The wheels of a 70 kg field robot are hollow drums with rubber treads. Each drum is made of two equal halves that meet in the wheel's mid-plane.

- Wheel size: 350 mm over the treads and 156 mm wide. The treads are 6 mm thick and are hot-bonded on.
- Inside, a 6 mm aluminium disc in the mid-plane and eight cross ribs, 8 mm thick, are welded to both halves. They are cut afterwards to fit the bore as measured, and the halves are pushed on over them from the sides.
- The open side must leave at least 290 mm, for welding and for the drive.
- Load: 210 N standing. A rock can strike the outer edge with 450 N.
- The outer edges run in volcanic gravel and should neither dent easily nor dig in.

The yearly need is eight halves.

Eight equal round shells justify one mandrel, so each half is spun from a 3 mm disc. 5052 welds well, and spins well when soft, so the discs are bought as 5052-O; H32 is already part-hardened and could crack at the tight bend of the edge. Spinning hardens the soft sheet again. Rolled strip would need a second piece for the edge; spinning forms wall and edge together.

The outside radius is 350 / 2 - 6 = 169 mm at the mid-plane and falls to 165 mm at the edge. This 4 mm crown makes the open mouth the widest place. The half therefore comes off the mandrel, and later slides on over disc and ribs, tightening only at the end.

At the outer edge the sheet turns inward to a radius of 155 mm. This lip stiffens the rim where a rock strikes, and still leaves a 310 mm opening. The outside of the bend has a 6 mm radius, so that it rides over gravel instead of cutting in.

Each half is 78 mm wide. The plain mouth butts against its partner directly over the 6 mm disc, which backs the weld.

The model, in build123d:

```python
"""Drum half. It lies on its outer edge: the origin is on the wheel's axis, in the inner face of the lip, and the wheel's mid-plane is at z = 75."""

import math
from build123d import *

WHEEL_W, DRUM_R, CROWN, DRUM_T, LIP_R = 156, 169, 4, 3, 155
CROWN_R = ((WHEEL_W / 2) ** 2 + CROWN ** 2) / (2 * CROWN)
SEAM = WHEEL_W / 2 - DRUM_T  # two spun halves, welded and dressed flush


def drum_r(z, inset=0):
    """The crowned drum's radius at z from its middle, inset below its outer face."""
    return DRUM_R - CROWN_R + math.sqrt((CROWN_R - inset) ** 2 - z * z)


with BuildPart() as part:
    with BuildSketch(Plane.XZ) as section:
        with BuildLine():
            outer = RadiusArc((DRUM_R - CROWN, -DRUM_T), (DRUM_R, SEAM), -CROWN_R)
            inner = RadiusArc((drum_r(SEAM, DRUM_T), 0), (DRUM_R - DRUM_T, SEAM), DRUM_T - CROWN_R)
            Line(outer @ 1, inner @ 1)
            Polyline(inner @ 0, (LIP_R, 0), (LIP_R, -DRUM_T), outer @ 0)
        make_face()
        fillet(section.vertices().sort_by_distance(inner @ 0)[0], DRUM_T)
        fillet(section.vertices().sort_by_distance(outer @ 0)[0], 2 * DRUM_T)
    revolve(axis=Axis.Z)

result = part.part
```
